When the door of a battery cabinet is open, this cover keeps hands from switchgear at up to 538 V, and only the breaker's 110 x 46 mm escutcheon with its toggle, centred 1735 mm above the floor, may come through. It lies on the front faces of two uprights 464 mm apart, with M5 threads at ±262 mm from the middle, 1235 and 1843 mm high and up to 2 mm off sideways; neighbours leave a space 546 mm wide, from 1174 to 1904 mm high. Room air must reach the battery bay below a shelf at 1510 mm and the switchgear above it, yet a 12.5 mm probe must stay out; 3000 covers a year are needed, and they carry nothing but a hand's push. The cover must be earthed: its M5 screws have toothed flanges, 11.8 mm across, that cut through paint.

The cover must be closed to a probe but open to air. It is 1 mm DC01 sheet, 542 x 728 mm, powder coated.

Two vent fields, centred 1456 and 1611 mm above the floor, serve the bays below and above the shelf. Each has 32 x 11 square holes of 8 mm at a pitch of 10, which is 64% open and well under the probe's 12.5 mm. That makes 704 holes, so a turret press punches them up to 16 at a time.

The opening for the breaker is 113 x 49 mm. It leaves 1.5 mm round the escutcheon, and the toggle can be worked with the cover on.

Flat 1 mm sheet would be limp across the 464 mm between the uprights, so the top and bottom edges fold back 12 mm. These flanges are 456 mm wide and pass between the uprights with 4 mm to spare at each end.

Slots of 9.5 x 6.5 mm let the M5 threads lie 2.25 mm off sideways. The screws' flanges reach 2.65 mm over the sheet above and below each slot, where their teeth cut through the paint and earth the cover.

CAD program (CadQuery, mm):

```python
"""Upper cover. Origin: the middle of its lower edge, on the uprights' front faces, 1175 above the floor; y points back."""

import cadquery as cq

BAY_X = 232
RELIEF = 2  # width of the notch at each end of a flange
PANEL_SLOT = (9.5, 6.5)
COVER_SCREW_X = 262
COVER_T, COVER_W, COVER_FLANGE, COVER_SCREW_IN = 1, 542, 12, 60
COVER_SPANS = {"lower": (49, 729), "middle": (730, 1174), "upper": (1175, 1903)}
VENTS_Z, VENT_GRID, VENT_HOLE, VENT_PITCH = (223, 377, 927, 1083, 1456, 1611), (32, 11), 8, 10
BREAKER_Z = 1735
ESCUTCHEON = (110, 46)


def spaced(count, pitch, middle=0):
    return [middle + (i - (count - 1) / 2) * pitch for i in range(count)]


def folded(h, flange, t):
    """Section of a bent sheet with a flange at both ends: inside radii are one thickness."""
    return (
        cq.Workplane("YZ")
        .moveTo(flange, h)
        .lineTo(t, h)
        .tangentArcPoint((-t, h - 2 * t), relative=False)
        .lineTo(-t, 2 * t)
        .tangentArcPoint((t, 0), relative=False)
        .lineTo(flange, 0)
        .lineTo(flange, t)
        .lineTo(t, t)
        .tangentArcPoint((0, 2 * t), relative=False)
        .lineTo(0, h - 2 * t)
        .tangentArcPoint((t, h - t), relative=False)
        .lineTo(flange, h - t)
        .close()
    )


def perforated(width, counts, hole, pitch, middle=0):
    """A field of square holes, as one strip of sheet for each row."""
    row = (
        cq.Workplane("XZ")
        .rect(width, pitch)
        .rarray(pitch, pitch, counts[0], 1)
        .rect(hole, hole)
        .extrude(COVER_T)
    )
    return [row.translate((0, 0, v)).val() for v in spaced(counts[1], pitch, middle)]


which = "upper"

z0, z1 = COVER_SPANS[which]
h, flange_x = z1 - z0, BAY_X - 2 * RELIEF
fields = [z - z0 for z in VENTS_Z if z0 < z < z1]
field_w, field_h = (n * VENT_PITCH for n in VENT_GRID)

cover = (
    cq.Workplane("XZ")
    .rect(COVER_W, h, centered=(True, False))
    .extrude(COVER_T)
    .pushPoints([(0, 0), (0, h)])
    .rect(2 * (flange_x + RELIEF), 6 * COVER_T)
    .cutBlind(COVER_T)  # bend reliefs
    .union(folded(h, COVER_FLANGE, COVER_T).extrude(flange_x, both=True))
    .pushPoints([(x, z) for x in (-COVER_SCREW_X, COVER_SCREW_X) for z in (COVER_SCREW_IN, h - COVER_SCREW_IN)])
    .slot2D(*PANEL_SLOT)
    .cutBlind(COVER_T)
)
if z0 < BREAKER_Z < z1:  # the breaker's escutcheon comes through
    cover = (
        cover.pushPoints([(0, BREAKER_Z - z0)])
        .rect(ESCUTCHEON[0] + 3, ESCUTCHEON[1] + 3)
        .cutBlind(COVER_T)
    )
cover = cover.pushPoints([(0, z) for z in fields]).rect(field_w, field_h).cutBlind(COVER_T)

rows = [row for z in fields for row in perforated(field_w, VENT_GRID, VENT_HOLE, VENT_PITCH, z)]
result = cover.union(cq.Workplane("XZ").newObject(rows), clean=False)
```
